Palm-side half of a robot's left hand. The datum is the wrist's centre; "down" is toward the fingertips.

- The back half meets it on the plane through the wrist axis.
- Wrist tube: 24 mm outside, 21.5 inside, reaching 22 mm down, with a 10.2 mm cross hole 11 mm down. Wires come through it.
- Grip servo, 20 × 26 × 40: 32 to 72 mm down, 4 to 30 mm toward the little finger. Its 6 mm shaft lies on the parting plane, 62 mm down, and carries a cord drum of 12.4 × 5 mm, centred on the wrist axis.
- Converter, 12 × 21 × 26: 48 to 74 mm down, 10 to 31 mm toward the index finger.
- Knuckle axis 92 mm down: 10 mm journals, four fingers 13 mm wide at 22 mm pitch with 16 mm knuckles, and a 17.4 × 8.6 pulley in the middle.
- Each finger has two 1 mm cord ends to anchor above its knuckle.
- A fixed thumb with a 19 mm base, 24 mm toward the index finger and 30 mm down.
- Load: 1 kg carried; up to 480 N of cord pull between servo and knuckles.
- 30 a year, indoors.

Pockets, bearings and cord holes all lie inside one thin shell, and only 30 are needed. Nylon powder printing makes them in one piece of PA12 without a mould.

The skin is 1.8 mm thick. Below 80 mm it is left solid, because the knuckle journals press there with the cord's 480 N. Their half-bores are 10.4 mm, and the finger slots 13.6 mm, which leaves 0.3 mm on each side.

The servo and converter lie in pockets with 0.2 mm of play, so closing the hand holds them without screws. A half-socket of 24.04 mm takes the wrist tube. A 10 mm peg enters the tube's cross hole, and stops it from turning or pulling out.

Eight 1.6 mm holes pass the finger cords, which are knotted behind them. The thumb's boss has a rib 10 × 5 mm, so that one screw is enough to hold the thumb straight. A small lug under the tube takes the tie for the wires. Four bosses take the tapping screws from the back half.

The part in FreeCAD (millimetres):

```python
"""Palm left."""

import math

import FreeCAD as App
import Part
from FreeCAD import Vector

KNUCKLE = 92  # wrist to the knuckle shaft
WALL = 1.8
SEAM = 0.5
PALM_ROWS = ((-99, -10, 10, -44, 44, 5), (-80, -14, 14, -45, 45, 5), (-45, -16, 16, -42, 42, 4.5), (-18, -17, 17, -32, 31, 3), (-1, -17, 17, -21, 21, 2.4))
X, Y, Z = Vector(1, 0, 0), Vector(0, 1, 0), Vector(0, 0, 1)


def polar(radius, angle):
    return radius * math.cos(math.radians(angle)), radius * math.sin(math.radians(angle))


def block(xs, ys, zs):
    return Part.makeBox(xs[1] - xs[0], ys[1] - ys[0], zs[1] - zs[0], Vector(xs[0], ys[0], zs[0]))


def rod(d, start, way, length):
    return Part.makeCylinder(d / 2, length, Vector(start), way)


def section(z, x0, x1, y0, y1, n):
    """A closed superellipse at height z."""
    points = []
    for k in range(24):
        c, s = polar(1, 37.5 + 15 * k)
        r = (abs(c) ** n + abs(s) ** n) ** (-1 / n)
        points.append(Vector((x0 + x1 + (x1 - x0) * r * c) / 2, (y0 + y1 + (y1 - y0) * r * s) / 2, z))
    curve = Part.BSplineCurve()
    curve.interpolate(Points=points, PeriodicFlag=True, Parameters=[float(k) for k in range(25)])
    return Part.Wire([curve.toShape()])


def even(rows, count=14):
    """Rows at even steps, on curves that pass through the given ones and never overshoot them."""
    steps = [math.hypot(b[0] - a[0], max(abs(v - u) for u, v in zip(a[1:5], b[1:5]))) for a, b in zip(rows, rows[1:])]
    rates = [[(v - u) / h for u, v in zip(a, b)] for a, b, h in zip(rows, rows[1:], steps)]
    slopes = [rates[0], *([2 * p * q / (p + q) if p * q > 0 else 0 for p, q in zip(a, b)] for a, b in zip(rates, rates[1:])), rates[-1]]
    out = []
    for i in range(count):
        s, k = i * sum(steps) / (count - 1), 0
        while k < len(steps) - 1 and s > steps[k]:
            s, k = s - steps[k], k + 1
        t, h = s / steps[k], steps[k]
        out.append([(1 + 2 * t) * (1 - t) ** 2 * a + t * (1 - t) ** 2 * h * p + t * t * (3 - 2 * t) * b + t * t * (t - 1) * h * q
                    for a, b, p, q in zip(rows[k], rows[k + 1], slopes[k], slopes[k + 1])])
    return out


def skin(rows, wall=0.0):
    """A smooth solid through the rows; with a wall, the room inside it, which runs past its open ends."""
    rows = even(rows)
    if wall:
        near = [(rows[max(k - 1, 0)], rows[min(k + 1, len(rows) - 1)]) for k in range(len(rows))]
        rows = [[r[0], *(r[i] + wall * math.hypot(1, (b[i] - a[i]) / (b[0] - a[0])) * (1 if i % 2 else -1) for i in range(1, 5)), r[5]]
                for r, (a, b) in zip(rows, near)]
        rows[0][0] -= 0.2
        rows[-1][0] += 0.2
    return Part.makeLoft([section(*r) for r in rows], True, False, False, 8)


def tapped_hole(m, length, grip, point, way):
    """The pilot hole of a tapping screw whose head bears at the point."""
    return rod(0.76 * m, Vector(point) + way * grip, way, length + 1 - grip)


def grown(box, by):
    return block(*((low - by, high + by) for low, high in box))


SERVO_HUB = 24  # outside of the link's hub
SOCKET_DEPTH = 22
PEG_D = 10
FINGER_PITCH, FINGER_W, KNUCKLE_D = 22, 13, 16
CURL_WAY = 1.6
CURL_ANCHORS = [(x, 0, KNUCKLE_D / 2 + 1) for x in (-2, -5.5)]  # from each knuckle, the holes in the palm behind which its ends are knotted
JOURNAL_D = 10
SERVO_SHAFT = 6
GRIP_Z = -62
KNUCKLE_PULLEY_D = 15
BETWEEN_FINGERS = FINGER_PITCH - FINGER_W - 0.4
GRIP_SERVO = ((-10, 10), (4, 30), (-72, -32))
REGULATOR = ((-6, 6), (-31, -10), (-74, -48))
TIE_LUG = ((-4.6, -2.1), (-5, 1), (-33, -22.5))
HAND_SCREWS = [(3, s * y, z) for s in (1, -1) for y, z in ((20, -16), (37, -76))]
THUMB_SEAT = Vector(-17.5, -24, -30)  # it lies across the heel of the hand, where the fingertips close on it
THUMB_GRIP = 5
THUMB_SCREW = THUMB_SEAT - X * THUMB_GRIP


def thumb_key():
    """A rib on the palm's boss keeps the thumb from turning on its screw."""
    key = Part.makeBox(1.5, 10, 5, THUMB_SEAT + Vector(-1.5, -5, -2.5))
    key.rotate(THUMB_SEAT, X, -math.degrees(math.atan(0.4)))
    return key


def make_palm_left():
    ribs = [block((-30, 30), ys, zs) for ys, zs in (((-60, 60), (-SOCKET_DEPTH - 2, 5)), ((-60, 60), (-110, -80)), ((2.8, 32), (-74, -54)), ((10, 32), (-36, -30)),
                                                  ((-33, -8), (-76, -46)))]
    posts = [rod(7, (30, y, z), -X, 60) for _, y, z in HAND_SCREWS]

    # The skin on one side of the parting, hollowed round its bosses
    palm = skin(PALM_ROWS).common(block((-300, -SEAM / 10), (-300, 300), (-300, 300)))
    palm = palm.cut(skin(PALM_ROWS, WALL).cut(ribs + posts))
    palm = palm.fuse([rod(12, THUMB_SEAT, X, 13), thumb_key()]).removeSplitter()

    palm = palm.cut(rod(SERVO_HUB + 0.04, (0, 0, 1), -Z, SOCKET_DEPTH + 1))
    palm = palm.cut(rod(16, (0, 0, 0), -Z, SOCKET_DEPTH + 3))
    palm = palm.fuse([
        block(*TIE_LUG),
        block((-16, TIE_LUG[0][0]), TIE_LUG[1], (TIE_LUG[2][0], TIE_LUG[2][0] + 2.5)),
        rod(PEG_D, (-10, 0, -SOCKET_DEPTH / 2), -X, 3),
    ]).removeSplitter()

    palm = palm.cut([grown(GRIP_SERVO, 0.2), grown(REGULATOR, 0.2)])
    palm = palm.cut([rod(SERVO_SHAFT + 1, (0, 0, GRIP_Z), Y, 5), block((-3.8, 3.8), REGULATOR[1], (-50, -45))])  # for the servo's shaft and the plugs
    palm = palm.cut([rod(CURL_WAY, (x, (k - 1.5) * FINGER_PITCH, z - KNUCKLE), Z, 4) for x, _, z in CURL_ANCHORS for k in range(4)])
    palm = palm.cut(rod(JOURNAL_D + 0.4, (0, -1.5 * FINGER_PITCH, -KNUCKLE), Y, 3 * FINGER_PITCH))

    w, h = FINGER_W + 0.6, KNUCKLE_D + 2
    palm = palm.cut([Part.makeBox(40, w, h, Vector(-20, (k - 1.5) * FINGER_PITCH - w / 2, -KNUCKLE - h / 2)) for k in range(4)])
    d, w = KNUCKLE_PULLEY_D + 3.5, BETWEEN_FINGERS + 0.8
    palm = palm.cut(Part.makeBox(d, w, 24, Vector(-d / 2, -w / 2, -KNUCKLE + 3 - 12)))

    palm = palm.cut([tapped_hole(2.2, 9.5, 3, p, -X) for p in HAND_SCREWS])
    palm = palm.cut(rod(3.4, THUMB_SCREW, X, THUMB_GRIP))
    palm = palm.cut(tapped_hole(2.9, 13, THUMB_GRIP, THUMB_SCREW, X))
    return palm.removeSplitter()


result = make_palm_left()
Part.show(result)
```
